A drone's hollow folding arm is open below and needs a closure over its motor leads and motor screws. Measure from the hinge axis at the joint plane: u outward along the beam, v forward, z up.

The closure must:

- meet the arm at z 0: a knuckle of 6 mm radius at the origin, a beam about 9 mm wide centred on v -2.2, and a motor pod of 9.8 mm radius at (73.4, -5.5)
- let the hinge tube through down to z -3: 7.1 mm across, with two opposite ears along u, 9.2 over both and 3.6 wide
- locate on two arm bosses at (15, -2.2) and (58.4, -2.2), 2.9 mm across, ending at z -0.5, with 1.15 mm pilots
- stay above z -3.3 near the hinge, where the arm swings past a fixed face
- leave the leads free from z 0.3 up
- withstand rotor shake at 140 to 225 Hz

Need: 50,000 a year.

There is only 3.3 mm of height at the hinge, so the cover is a shallow tray: 3.0 mm deep at the knuckle and 2.85 along the beam. Under the pod, where nothing passes, it dishes to 3.6 mm. I mould it in PC-ABS with 1 mm walls, and it draws straight out of its tool.

Two recesses, 3.1 mm wide, drop over the arm's bosses and locate it. Screws of 1.4 mm enter from below into wells 1.2 mm deep, so their heads lie flush and can't catch when the arm folds. About 1.15 mm of plastic remains under each head.

Round each screw stands a boss 5 mm across, with a 0.7 mm rib from it to each flank, up to the joint. That ties both flanks together against shake and still passes under the leads. Filling the tray across its whole width would tie them too, but each fill would be a solid lump 5 mm long and nearly 3 mm thick beside 1 mm walls, which would leave sink marks outside and slow the moulding.

The hole at the hinge follows the tube and its ears with 0.09 to 0.1 mm a side, so the cover takes none of the hinge's force.

CAD program (build123d, mm):

```python
"""Rear right cover."""

import math
from functools import cache
from typing import NamedTuple
from build123d import *

UP, DOWN = 1, -1
WALL = 1.0
DRAFT = 0.6
PLAY = 0.1  # a side, between moulded pieces that slide
LOW_SEAM = 17.7
HIGH_SEAM = 42
MOTOR_X, MOTOR_Y = 88.5, 65.5
HINGE_X, FRONT_HINGE_Y, REAR_HINGE_Y = 28, 37.5, -23.5
FRONT_SWEEP, REAR_SWEEP = 19.5, -30.5
FRONT_FOLD, REAR_FOLD = 110.7, 120.8
ARM_TOP, ARM_BOTTOM, ARM_GAP = 6.8, 3.0, 0.3
KNUCKLE_R, KNUCKLE_EDGE, ARM_DRAFT = 6, 1.3, 1.5
ROOT_WALL = 1.5  # the arm's wall thins from this at the hinge to WALL at the motor; the cover's is WALL throughout
BEAM_OFFSET, BEAM_HALF, BEAM_CROWN, BEAM_EDGE = 2.2, 4.25, 30, 1.6  # the beam lies to the side that faces out when folded
BEAM_FLAT, BEAM_TOP, BEAM_BEVEL, COVER_DEEP, REAR_ROOT_HALF = 2.0, (6.5, 5.3), 2.2, 2.85, 4.65
POD_R = 9.8
POD_RIM = 8.2
POD_SEAT = 5.7
POD_FLOOR = 1.2
POD_DISH = 3.6
POD_ROUND = 2.6
POD_BLEND = 3  # where the beam runs into the pod
LUG_ANGLE, LUG_TOP, LUG_CORNER = 6.5, 5.4, 2.2
LUG, FOOT = (6.4, 12.8, 10), (8.4, 12.1, 6.4)  # from, to and width: at the seam, and on the floor
COVER_SCREW = (1.4, 5)
COVER_BOSS = 2.9
COVER_WELL = (3.0, 1.2)
COVER_SPIGOT = 0.5
COVER_INSET = 15
COVER_RIB = 0.7  # from the boss of a beam screw to each flank
LEG_SCREW = (5, 120)  # from the motor's axis: radius, and angle from its leads
CAM_EARS = (7.2, 1.6)
EAR_CORNER = 0.3
LOBE_TOP = 41
LOBE_RAMP = 30
CAM_PRELOAD = 12
TUBE_R = 3.55
FRONT_BLADE_ANGLE = -52
REAR_BLADE_ANGLE = 51


def tan(degrees):
    return math.tan(math.radians(degrees))


def polar(radius, degrees):
    return Vector(radius, 0).rotate(Axis.Z, degrees)


class Arm(NamedTuple):
    """A right arm. hand: the side of the beam that faces out when folded; way: from its cheek on the frame to its knuckle."""

    hinge_y: float
    sweep: float
    fold: float
    hand: int
    way: int
    cheek_z: float
    seam_z: float
    root_half: float
    blade_angle: float

    @property
    def motor(self):
        return Vector(MOTOR_X - HINGE_X, self.hand * MOTOR_Y - self.hinge_y).rotate(Axis.Z, -self.sweep)

    @property
    def lead_angle(self):
        """From the motor's axis toward the mouth of the beam."""
        return 180 + math.degrees(math.asin((self.motor.Y - self.hand * BEAM_OFFSET) / POD_R))

    @property
    def screws(self):
        """Two in the beam, and in front a third beside the leg."""
        leg = tuple(self.motor + polar(LEG_SCREW[0], self.lead_angle + LEG_SCREW[1]))[:2]
        return [*((u, self.hand * BEAM_OFFSET) for u in (COVER_INSET, self.motor.X - COVER_INSET)), *([leg] if self.hand > 0 else [])]

    @property
    def cam_angle(self):
        """Where the fixed cam's ears point, square to its lobes: lobe stands on lobe halfway through the fold."""
        return self.sweep - self.hand * (LOBE_TOP + LOBE_RAMP - CAM_PRELOAD) + 90


FRONT = Arm(FRONT_HINGE_Y, FRONT_SWEEP, FRONT_FOLD, 1, UP, HIGH_SEAM, HIGH_SEAM + ARM_GAP + ARM_BOTTOM, BEAM_HALF, FRONT_BLADE_ANGLE)
REAR = Arm(REAR_HINGE_Y, REAR_SWEEP, REAR_FOLD, -1, DOWN, LOW_SEAM, LOW_SEAM - ARM_GAP - ARM_TOP, REAR_ROOT_HALF, REAR_BLADE_ANGLE)


def row_at(rows, station):
    """The sizes at a station, on a smooth curve through the rows that never overshoots them."""
    steps = [b[0] - a[0] for a, b in zip(rows, rows[1:])]
    rates = [[(v - u) / h for u, v in zip(a, b)] for a, b, h in zip(rows, rows[1:], steps)]
    slopes = [rates[0], *([2 * p * q / (p + q) if p * q > 0 else 0 for p, q in zip(a, b)] for a, b in zip(rates, rates[1:])), rates[-1]]
    k = max(i for i in range(len(steps)) if i == 0 or rows[i][0] <= station)
    t, h = (station - rows[k][0]) / steps[k], steps[k]
    return [(1 + 2 * t) * (1 - t) ** 2 * a + t * (1 - t) ** 2 * h * p + t * t * (3 - 2 * t) * b + t * t * (t - 1) * h * q for a, b, p, q in zip(rows[k], rows[k + 1], slopes[k], slopes[k + 1])]


def rows_between(rows, count):
    return [row_at(rows, rows[0][0] + (rows[-1][0] - rows[0][0]) * k / (count - 1)) for k in range(count)]


def crowned(wide, edge, crease, drop, top, crown, corner, inset, low):
    """A section in XY: flanks from y = -low, a round edge, a bevelled band, a crease and a crown; all moved in by inset."""
    sag = crown - math.sqrt(crown**2 - crease**2)
    seam, knee, ridge = Vector(wide, 0), Vector(edge, top - sag - drop), Vector(crease, top - sag)
    flank, band = (Vector((b - a).Y, -(b - a).X).normalized() for a, b in ((seam, knee), (knee, ridge)))
    roof = Vector(crease, crown - sag).normalized()
    knee -= (flank + band) * inset / (1 + flank.dot(band))
    ridge -= (band + roof) * inset / (1 + band.dot(roof))
    foot = Vector(knee.X + (knee.Y + low) * flank.Y / flank.X, -low)
    run = max(corner - inset, 0.4) * tan(flank.get_angle(band) / 2)
    start, end = (knee + (p - knee).normalized() * run for p in (foot, ridge))
    right = [(foot, start), (start, knee, end), (end, ridge)]
    left = [[Vector(-p.X, p.Y) for p in reversed(points)] for points in reversed(right)]
    arch = (ridge, Vector(0, 2 * (top - inset) - ridge.Y), left[0][0])
    return Wire([Edge.make_bezier(*points) for points in (*right, arch, *left, (left[-1][-1], foot))])


def turned_to(shape, seam, way):
    """A shape that was drawn upward from z = 0, set on a seam or hung from it."""
    return (shape if way == UP else shape.mirror(Plane.XY)).moved(Pos(0, 0, seam))


def tapered(sketch, start, end, angle=DRAFT):
    """A sketch in XY, drawn from z = start to z = end and narrowing on the way."""
    with BuildPart() as prism:
        extrude(sketch, amount=abs(end - start), dir=(0, 0, 1))
        if angle:
            draft(prism.faces().filter_by(lambda f: abs(f.normal_at().Z) < 0.01), Plane.XY, angle)
    return turned_to(prism.part, start, UP if end > start else DOWN)


def peg(d, start, end, at=(0, 0), angle=DRAFT):
    """A round boss or bore along z that has the diameter d at its narrow end."""
    high = abs(end - start)
    shape = Solid.make_cone(d / 2 + high * tan(angle), d / 2, high) if angle else Solid.make_cylinder(d / 2, high)
    return turned_to(shape.moved(Pos(at[0], at[1])), start, UP if end > start else DOWN)


def rounded(width, length, corner=0.0, at=(0, 0), angle=0.0):
    with BuildSketch() as sketch:
        with Locations(tuple(at)[:2]):
            RectangleRounded(width, length, corner, angle) if corner else Rectangle(width, length, angle)
    return sketch.sketch


def leg_plan(arm, z, inset):
    near, far, wide = (top + (top - foot) * z / arm.seam_z for top, foot in zip(LUG, FOOT))
    corner = LUG_CORNER + 0.7 * z / arm.seam_z
    return rounded(far - near - 2 * inset, wide - 2 * inset, corner - inset, arm.motor + polar((near + far) / 2, LUG_ANGLE), LUG_ANGLE)


def pod_blend(arm):
    """In plan: the round corners with which the beam runs into the pod. They die away just under both skins."""
    with BuildSketch() as plan:
        with Locations(tuple(arm.motor)[:2]):
            Circle(POD_R - PLAY)
        add(rounded(POD_R + 6, 2 * (BEAM_HALF - PLAY), at=(arm.motor.X - POD_R / 2 - 3, arm.hand * BEAM_OFFSET)))
        fillet(plan.vertices().filter_by(lambda v: arm.motor.X - POD_R - 1 < v.X < arm.motor.X), POD_BLEND)
    return plan.sketch


@cache
def arm_skin(arm, way, inset):
    """The arm (UP) or its cover (DOWN): knuckle, beam, motor pod and, in front, lug or leg."""
    outer, length, past = BEAM_OFFSET + arm.root_half, arm.motor.X, 1 + inset
    sides = [(0, -5, 5), (4, -4.1, outer), (11, BEAM_OFFSET - arm.root_half, outer), (length, BEAM_OFFSET - BEAM_HALF, BEAM_OFFSET + BEAM_HALF)]
    if way == UP:
        tops = [(1.3, 1.1, BEAM_TOP[0]), (1.5, 1.3, BEAM_TOP[0]), (BEAM_HALF - BEAM_FLAT, BEAM_BEVEL, BEAM_TOP[0] - 0.1), (BEAM_HALF - BEAM_FLAT, BEAM_BEVEL - 0.2, BEAM_TOP[1])]
    else:
        tops = [(1.4, 1.1, COVER_DEEP)] * 4
    with BuildPart() as skin:
        sections = []
        for u, v0, v1, band, drop, top in rows_between([(*a, *b) for a, b in zip(sides, tops)], 24):
            half, at = (v1 - v0) / 2, Plane((u, arm.hand * (v0 + v1) / 2, 0), x_dir=(0, 1, 0), z_dir=(1, 0, 0))
            deep = inset * (1 + (ROOT_WALL / WALL - 1) * (1 - u / length)) if way == UP else inset
            sections.append(at * crowned(half, half - (top - drop) * tan(ARM_DRAFT), half - band, drop, top, BEAM_CROWN, BEAM_EDGE, deep, past + 0.5))
        add(Solid.make_loft(sections))
        pod_top = POD_DISH - inset if way == DOWN else POD_SEAT - POD_FLOOR * inset / WALL if inset else POD_RIM
        knuckle_top = (ARM_TOP if way == UP else ARM_BOTTOM) - inset
        for at, radius, top, edge in (((0, 0), KNUCKLE_R, knuckle_top, KNUCKLE_EDGE), (tuple(arm.motor), POD_R, pod_top, POD_ROUND if way == DOWN else 0.3)):
            barrel = peg(2 * (radius - inset - top * tan(1)), -past, top, at, 1)
            add(barrel.fillet(max(edge - inset, 0.3), barrel.edges().group_by(Axis.Z)[-1]))
        if not inset:
            web = tapered(pod_blend(arm), 0, (BEAM_TOP[1] if way == UP else COVER_DEEP) - BEAM_BEVEL / 2, 2 * ARM_DRAFT)
            add(web.fillet(BEAM_EDGE if way == UP else WALL, web.faces().sort_by(Axis.Z)[-1].edges()))
        if arm is FRONT:
            top = LUG_TOP - inset if way == UP else arm.seam_z - inset
            if way == UP:
                lug = tapered(leg_plan(arm, 0, inset - past * tan(3)), -past, top, 3)
            else:
                lug = Solid.make_loft([leg_plan(arm, -z, inset).wire().moved(Pos(0, 0, z)) for z in (-past, top)], ruled=True)
            add(lug.fillet(max(1 - inset, 0.3), lug.faces().sort_by(Axis.Z)[-1].edges()))
    return turned_to(skin.part, 0, way)


def cam_plan(d, ears, grow=0.0):
    with BuildSketch() as plan:
        Circle(d / 2 + grow)
        RectangleRounded(ears[0] + 2 * grow, ears[1] + 2 * grow, EAR_CORNER + grow)
    return plan.sketch


def knuckle_tube(grow=0.0):
    """Across the tube round the hinge's bore, with a boss behind each keyway."""
    return cam_plan(2 * (TUBE_R - WALL), CAM_EARS, WALL + grow)


@cache
def make_arm_cover(arm):
    well_d, well_deep = COVER_WELL
    with BuildPart() as room:
        add(arm_skin(arm, DOWN, WALL))
        add([tapered(rounded(COVER_RIB, 3 * BEAM_HALF, at=at), -ARM_BOTTOM, 1) for at in arm.screws[:2]], mode=Mode.SUBTRACT)
        for at in arm.screws:
            add(peg(well_d + 2 * WALL, -POD_DISH, 1, at), mode=Mode.SUBTRACT)
    with BuildPart() as cover:
        add(arm_skin(arm, DOWN, 0))
        add(room.part, mode=Mode.SUBTRACT)
        split(bisect_by=Plane.XY, keep=Keep.BOTTOM)
        seats = [s for at in arm.screws for s in (peg(well_d, -ARM_BOTTOM - 1, well_deep - COVER_DEEP, at), peg(COVER_SCREW[0] + 0.2, -ARM_BOTTOM, 1, at, 0), peg(COVER_BOSS + 2 * PLAY, 1, -COVER_SPIGOT, at))]
        add([*seats, tapered(knuckle_tube(PLAY), -ARM_BOTTOM - 1, 0, 0)], mode=Mode.SUBTRACT)
    return cover.part


result = make_arm_cover(REAR)
```
